First wheel of a toy's spring motor. It runs loose on the winding shaft; a clutch on that shaft drives it one way and clicks past it when the user winds. Heights are above the case's floor.

- Shaft: 1.5 mm steel.
- It turns a PA6 pinion four times as fast, 7.5 mm away: module 0.3, 10 teeth, 20°, shifted outward by 0.4 module, at height 2.2 to 4.45.
- A wheel of 3.84 mm radius on the pinion's axis fills height 1.25 to 2.2.
- The partition lies at height 4.55.
- Clutch: three springy pawls, 120° apart and 1.1 mm high, that enter from the partition's side up to height 4.45. Free, they reach 4.85 mm from the axis.
- Torque: 9 N mm.
- End faces run on the case, greased.
- Quantity: 300,000 a year.

A ratio of four on a 10-tooth pinion means 40 teeth, shifted inward by 0.4 module to keep the 7.5 mm centres. At 9 / 6 = 1.5 N, a tooth 2.05 mm wide sees about 11 MPa at its root. That lets the wheel be moulded, in acetal, which runs well against the PA6 pinion.

The ratchet is sunk into the wheel's upper face, so clutch and gear share one layer. It has twelve teeth, a multiple of three, and all three pawls catch together. The teeth lie between 4.45 and 4.7 mm radius, which keeps the pawls lightly sprung. A coned mouth presses them in at assembly.

Below the teeth the gear shrinks to a 4.4 mm hub, clear of the neighbouring wheel. A 2.6 mm collar ends it and runs on the case at a small radius, for little friction. The mould's gate sits on the hub's step, 0.4 mm back from the collar's face, so its stub never rubs.

CAD program (CadQuery, mm):

```python
"""Drive gear. Z runs along the shaft toward the partition, and Z = 0 lies 4.9 above the case's floor. Loose on the winding shaft; the clutch lies in its ring of ratchet teeth, whose coned mouth presses the pawls in."""

import math
import cadquery as cq

LEAD = 0.3  # lead-in of pegs and holes
WIRE = 1.5  # the winding shaft
CASE_SIDE = 6
CASE_PLATE = 1.1
FLOOR = CASE_SIDE - CASE_PLATE
END_PLAY = 0.1
BORE_PLAY = 0.08
GATE_ROOM = 0.4
MODULE = 0.3
DRIVE_TEETH = 40
WHEEL_TEETH = 24
SHIFT = 0.4
WHEEL_TIP, PINION_TIP, TIP_ROOM = 0.8, 1.25, 0.3  # in modules: long teeth, whose contact ratio stays over 1.1 with all play taken up
WHEEL_THINNED, PINION_THINNED = 0.05, 0.02  # together the backlash
LEVEL_1 = (-2.5, -0.45)
DRIVE_HUB, THRUST_COLLAR = 4.4, 2.6
RATCHET_TEETH, RATCHET_LOW_R, RATCHET_HIGH_R, RATCHET_FLOOR, RATCHET_LEAD = 12, 4.45, 4.7, -1.6, 0.5


def sin(degrees):
    return math.sin(math.radians(degrees))


def cos(degrees):
    return math.cos(math.radians(degrees))


def polar(radius, angle):
    return (radius * cos(angle), radius * sin(angle))


def level(z):
    return cq.Workplane("XY", origin=(0, 0, z))


def toothed(teeth, low, high):
    """Involute teeth of 20 degrees, one of them on +X. Pinions are shifted out and wheels in."""
    shift, own, other, thinned = (SHIFT, PINION_TIP, WHEEL_TIP, PINION_THINNED) if teeth < WHEEL_TEETH else (-SHIFT, WHEEL_TIP, PINION_TIP, WHEEL_THINNED)
    pitch = MODULE * teeth / 2
    base, root, tip = pitch * cos(20), pitch - MODULE * (other + TIP_ROOM), pitch + MODULE * own
    thick = MODULE * (math.pi / 2 + 2 * shift * math.tan(math.radians(20))) - thinned

    def half(radius):
        roll = [math.acos(base / r) for r in (pitch, radius)]
        return math.degrees(thick / 2 / pitch + math.tan(roll[0]) - roll[0] - math.tan(roll[1]) + roll[1])

    middle = base + 0.35 * (tip - base)
    wheel = level(low).moveTo(*polar(root, -half(base)))
    for k in range(teeth):
        angle = 360 * k / teeth
        wheel = (
            wheel.lineTo(*polar(base, angle - half(base)))
            .threePointArc(polar(middle, angle - half(middle)), polar(tip, angle - half(tip)))
            .threePointArc(polar(tip, angle), polar(tip, angle + half(tip)))
            .threePointArc(polar(middle, angle + half(middle)), polar(base, angle + half(base)))
            .lineTo(*polar(root, angle + half(base)))
            .threePointArc(polar(root, angle + 180 / teeth), polar(root, angle + 360 / teeth - half(base)))
        )
    return wheel.close().extrude(high - low)


step = 360 / RATCHET_TEETH
ratchet = [
    corner
    for k in range(RATCHET_TEETH)
    for corner in (polar(RATCHET_HIGH_R, k * step), polar(RATCHET_LOW_R, k * step), polar(RATCHET_LOW_R + 0.02, k * step + step / 4))
]
mouth = cq.Solid.makeCone(
    RATCHET_LOW_R - 0.5,
    RATCHET_LOW_R + RATCHET_LEAD,
    RATCHET_LEAD + 0.5,
    cq.Vector(0, 0, LEVEL_1[1] - RATCHET_LEAD - 0.5),
)

result = (
    toothed(DRIVE_TEETH, *LEVEL_1)
    .union(level(LEVEL_1[0]).circle(DRIVE_HUB / 2).extrude(END_PLAY - FLOOR + GATE_ROOM - LEVEL_1[0]))
    .union(level(LEVEL_1[0]).circle(THRUST_COLLAR / 2).extrude(END_PLAY - FLOOR - LEVEL_1[0]))
    .cut(level(RATCHET_FLOOR).polyline(ratchet).close().extrude(2))
    .cut(cq.Workplane(obj=mouth))
    .copyWorkplane(level(RATCHET_FLOOR))
    .cskHole(WIRE + BORE_PLAY, WIRE + BORE_PLAY + 2 * LEAD, 90)
)
```
